- Ties the tops of two steel uprights and takes the push of two springs that load a roller between them.
- Datum: midway between the uprights, over the roller's axis, at their top faces. x runs along the machine, y across.
- Uprights: 8 mm thick, inner faces 92 mm apart, tops 46 mm long with a gap of 24 mm in the middle, where the spring stands, and M4 threads at x ±17.5, y ±50 mm. The bridge must hold them at their distance.
- Springs: at x 0, y ±49.2 mm, pushing up with as much as 91 N each. Their force is set from above and reset in service.
- A finger guard's bracket is screwed on at x 16, y ±30 mm, and a cable clip at x -16, y -30 mm, all M4.
- The housing's ceiling is 14 mm up.
- 600 a year.

The springs push almost in the plane of the uprights, so the bridge hardly bends across the machine. It bends between the screws, 35 mm apart: 91 x 35 / 4 = 796 N mm. Even if only the outer 16 mm of width helped, less the 5 mm hole, 6 mm of thickness would see 12 MPa.

The thickness serves the threads. M5 holes over the springs take setting screws that are turned again in service, and steel threads stand that better than aluminium. So it is S235, milled and nickel-plated.

The outline, 46 x 108 mm, ends flush with the uprights. Underneath, two pads 1 mm high and 91.9 mm long drop between them and set their distance. The M4 threads for guard and clip lie in these pads and gain 1 mm of length. Between the pads the underside is clear for the springs' seats.

CAD program (OpenSCAD, mm):

```openscad
// Bridge.

$fn = 96;

LANE_Y = 50;  // middle of each upright, here called a cheek
NEST = 1;
NEST_PLAY = 0.1;
CHEEK_T = 8;
CHEEK_TOP = 46;
CHEEK_IN = LANE_Y - CHEEK_T / 2;
SPRING_Y = 49.2;
BRIDGE_T = 6;
BRIDGE_BOLT_X = 17.5;
BRIDGE_PAD_W = 14;
GUARD_BOLT_Y = 30;
CLEAR_4 = 4.5;
eps = 0.01;

function both(x, y) = [[x, -y], [x, y]];

function four(x, y, centre = 0) = concat(both(centre - x, y), both(centre + x, y));

module centred(length, width, r) {
    offset(r) square([length - 2 * r, width - 2 * r], center = true);
}

// A hole down from the top of the bridge at each point.
module bore(d, depth, points) {
    for (p = points)
        translate([p[0], p[1], BRIDGE_T - depth - eps])
            cylinder(d = d, h = depth + 2 * eps);
}

BRIDGE_BOLTS = four(BRIDGE_BOLT_X, LANE_Y);
BRIDGE_PAD_L = 2 * CHEEK_IN - NEST_PLAY;
GUARD_BOLTS = both((CHEEK_TOP - BRIDGE_PAD_W) / 2, GUARD_BOLT_Y);
CLIP_BOLT = [-GUARD_BOLTS[0][0], -GUARD_BOLT_Y];

module bridge() {
    difference() {
        union() {
            linear_extrude(BRIDGE_T)
                centred(CHEEK_TOP, 2 * (CHEEK_IN + CHEEK_T), 2);
            // two pads that space the cheeks
            for (side = [-1, 1])
                translate([side * (CHEEK_TOP - BRIDGE_PAD_W) / 2, 0, -NEST])
                    linear_extrude(NEST + eps)
                        square([BRIDGE_PAD_W, BRIDGE_PAD_L], center = true);
        }
        bore(CLEAR_4, BRIDGE_T, BRIDGE_BOLTS);
        bore(5, BRIDGE_T, both(0, SPRING_Y));
        bore(4, BRIDGE_T + NEST, concat(GUARD_BOLTS, [CLIP_BOLT]));
    }
}

bridge();
```
